Four of these carry a 3 g control board on a small quadcopter's frame and keep motor vibration, up to 750 Hz, away from its gyroscope. Heights are from the seat on the frame: a 2.4 mm post rises to 3.0 mm, where a screwed-down foot or screw head closes the space, and the 0.8 mm board must float with its underside at 0.9 mm. The board's corner eye is a 3.3 mm hole, open to one side through a 2.6 mm throat, and a rim on some seats leaves 5.5 mm of diameter. It is fitted by hand, must not rattle in a crash, and 80,000 are used a year in dry rooms.

A soft, springy ring has to fill the gap between post and board without letting them touch. Silicone of 10 Shore A does this, and it is soft enough for the waist to be squeezed through the 2.6 mm throat.

Silicone of 45 Shore A is too stiff to keep the vibration out. At about 2 N/mm², with some 6 mm² of each flange bearing on the board over heights of 0.9 and 1.3 mm, four grommets make a spring of about 90 N/mm. On that a 3 g board resonates near 870 Hz, so 750 Hz is amplified. At 10 Shore A, or about 0.4 N/mm², the same shape makes a spring of about 18 N/mm. That brings the resonance down to about 390 Hz and lets a little over a third of the 750 Hz vibration through. Below about 550 Hz, or 33,000 rpm, the grommets still don't isolate but amplify, most of all near 390 Hz, or 23,400 rpm, and the control board has to filter the gyroscope's signal. Its designer is asked for a second-order low-pass at 100 Hz, which lets through about a fifteenth of what the gyroscope picks up at 390 Hz.

The waist is 3.3 mm, to match the eye. The bore is 2.3 mm, so it grips the 2.4 mm post, and about 0.45 mm of rubber remains between post and board. The groove is 0.7 mm wide and nips the 0.8 mm board. Flanges of 4.8 mm overlap the eye by 0.75 mm and still clear the 5.5 mm rim.

Free height is 3.4 mm in a 3.0 mm space. The 0.4 mm squeeze removes all play, and the post top stops the screw from crushing the rubber further. Chamfers of 0.3 mm at both ends of the bore lead it onto the post.

The groove would lock in a mould that opened along the axis, so the mould parts through the axis, around a loose pin that forms the bore.

The part in build123d (millimetres):

```python
"""Grommet, of 10 Shore A silicone. In its free shape; z = 0 is the face of its seat."""

from build123d import *

POST_D = 2.4
SEAT_Z = 19.1
GROMMET_D, FLANGE_UNDER, FLANGE_OVER = 4.8, 0.9, 1.3
WAIST_D, GROMMET_GRIP, GROMMET_SQUEEZE = 3.3, 0.1, 0.4  # tight on post and board, and squeezed between seat and screw
BOARD_T = 0.8
BOARD_Z = SEAT_Z + FLANGE_UNDER
BOARD_TOP = BOARD_Z + BOARD_T
FOOT_Z = BOARD_TOP + FLANGE_OVER

low, high = -GROMMET_SQUEEZE / 2, FOOT_Z - SEAT_Z + GROMMET_SQUEEZE / 2
under, over = FLANGE_UNDER + GROMMET_GRIP / 2, FLANGE_UNDER + BOARD_T - GROMMET_GRIP / 2
with BuildPart() as grommet:
    with BuildSketch(Plane.XZ) as section:
        bore, waist, rim = (POST_D - GROMMET_GRIP) / 2, WAIST_D / 2, GROMMET_D / 2
        Polygon((bore, low), (rim, low), (rim, under), (waist, under), (waist, over), (rim, over), (rim, high), (bore, high), align=None)
        chamfer(section.vertices().group_by(Axis.X)[0], 0.3)  # leads onto the post
        fillet(section.vertices().group_by(Axis.X)[-1], 0.3)
    revolve(axis=Axis.Z)

result = grommet.part
```
